- Takes the thread of a levelling foot and carries the machine's weight into a cross foot made of rectangular tube.
- The tube is 180 high outside with 8 mm walls, so 164 inside. The sleeve's axis is 45 mm from the tube's open end, on its centreline.
- Datum: the inner face of the tube's lower wall. The levelling foot's M24 stud comes up through a 25 mm hole there and reaches 57 mm above the datum at the normal setting. It may be screwed in 7 mm further.
- An 18 mm hole for a floor bolt lies 48 mm from the axis.
- Load: 25 kN down at the worst corner, before the floor bolt is tightened.
- 300 a year.

A nut welded to the lower wall would put 25 kN into one 8 mm wall. I use a solid post that stands between both walls instead, so the upper wall, which carries the bed, is propped once the post is welded to it.

It is S235 round bar, 50 in diameter, sawn to 163.8. The 0.2 mm of play lets it slide in from the tube's open end, where it can also be welded, but only if the tube is true to size. Rolled tube this high may be more than 1 mm off, so a post of 163.8 won't enter every tube. Before the posts are sawn, the inside height must be measured at each tube end, and each post cut 0.2 mm shorter than that. At 50 it stays 14 mm clear of the floor bolt's hole.

The M24 thread is 75 deep. The stud uses 57 at the normal setting and 64 when screwed right in, so it never reaches the end of the thread. The tap drill runs 9 mm deeper. The rest of the bar stays solid. At the stud's 19 mm neck the load is 88 MPa, which leaves room for the floor bolt's pull.

The model, in FreeCAD:

```python
"""Foot sleeve, drawn upside down: z = 0 is the end that stands on the tube's lower wall, and -z points up in the machine."""

import FreeCAD as App
import Part
from FreeCAD import Vector

PITCH = {4: 0.7, 5: 0.8, 6: 1, 8: 1.25, 10: 1.5, 12: 1.75, 16: 2, 24: 3}
TAP_DRILL = {4: 3.3, 5: 4.2, 6: 5, 8: 6.8, 10: 8.5, 12: 10.2, 16: 14, 24: 21}
FOOT_H = 180
FOOT_WALL = 8
SLEEVE_D, SLEEVE_L, SLEEVE_THREAD = 50, FOOT_H - 2 * FOOT_WALL - 0.2, 75


def hole(shape, d, depth):
    """A hole down from z = 0."""
    return shape.cut(Part.makeCylinder(d / 2, depth, Vector(0, 0, -depth)))


def drill_depth(m, depth):
    return depth + 3 * PITCH[m]


def tapped(shape, m, depth):
    """A blind thread at its major diameter, with the tap drill's run-out under it."""
    shape = hole(shape, m, depth)
    return hole(shape, TAP_DRILL[m], drill_depth(m, depth))


part = Part.makeCylinder(SLEEVE_D / 2, SLEEVE_L, Vector(0, 0, -SLEEVE_L))
part = tapped(part, 24, SLEEVE_THREAD)

result = part
Part.show(result)
```
